- Steadies the thin side wall of a drone's battery bay against a landing leg.
- Datum: the leg's axis, at the height of the wall's holes.
- Leg: 18 mm tube, leaning 22° from upright, its top toward the wall. Its lower end is free when this piece goes on.
- Wall: upright, 1.5 mm sheet, outer face 32.75 mm from the datum. Two 3.4 mm holes lie level, 17 mm either side of the leg, in a rail only 12 mm high.
- Screws go in from the leg's side.
- The wall sets the piece's height on the leg.
- Load: 65 N toward or away from the leg, when the 4.3 kg pack is thrown sideways at 3 g and two stays share it.
- Outdoors; 200 a year.

The tilt between leg and wall would need an awkward set-up on a mill, and a printer doesn't mind it. So this is one piece of printed PA12.

A closed ring, 26 mm outside and 16 mm long, slides up the leg. Its bore is 18.3 mm. It needs no clamp, because the wall's screws hold its height.

A web of 14 x 10 mm joins the ring to the wall. At 65 N it sees 0.5 MPa from the straight push or pull. The ring can slide on the leaning leg, so up to 65 x tan 22° = 26 N also acts upright on the web. At the pad, 28.75 mm from the leg's axis, that bends it at 3.2 MPa. The sum, 3.7 MPa, is under a tenth of PA12's strength of about 45 MPa, so handling sets its size. It ends in a pad 45 mm long, 11 mm high and 4 mm thick, which stays within the 12 mm rail.

The ring's width also follows from the screws. An M3 head at 17 mm reaches in to 14.25 mm, and the ring ends at 13. A straight key therefore passes beside it.

CAD program (OpenSCAD, mm):

```openscad
// Bay stay.

$fn = 96;
eps = 0.01;

CLEAR = [[2, 2.4], [3, 3.4], [4, 4.5], [5, 5.5]];
TRACK = 470;
LEG_D = 18;
LEG_SPLAY = 22;
PRINT_PLAY = 0.3;
RAIL_RING_D = 26;
CAGE_X = 85;
STAY_AT = 313;
STAY_RING_L = 16;
STAY_BOLT_Y = 17;
STAY_PAD_T = 4;
STAY_X = TRACK / 2 - STAY_AT * sin(LEG_SPLAY);
LEAN = [0, -LEG_SPLAY, 0];

wall = CAGE_X - STAY_X;

module pad() {
    hull()
        for (y = [STAY_BOLT_Y, -STAY_BOLT_Y])
            translate([wall, y, 0])
                rotate([0, 90, 0])
                    cylinder(d = 11, h = STAY_PAD_T);
}

module stay() {
    difference() {
        union() {
            pad();
            translate([wall, -14 / 2, -10 / 2])
                cube([-wall, 14, 10]);
            rotate(LEAN)
                cylinder(d = RAIL_RING_D, h = STAY_RING_L, center = true);
        }
        rotate(LEAN)
            cylinder(d = LEG_D + PRINT_PLAY, h = 3 * STAY_RING_L, center = true);
        for (y = [STAY_BOLT_Y, -STAY_BOLT_Y])
            translate([wall, y, 0])
                rotate([0, 90, 0])
                    cylinder(d = lookup(3, CLEAR), h = 2 * (STAY_PAD_T + eps), center = true);
    }
}

stay();
```
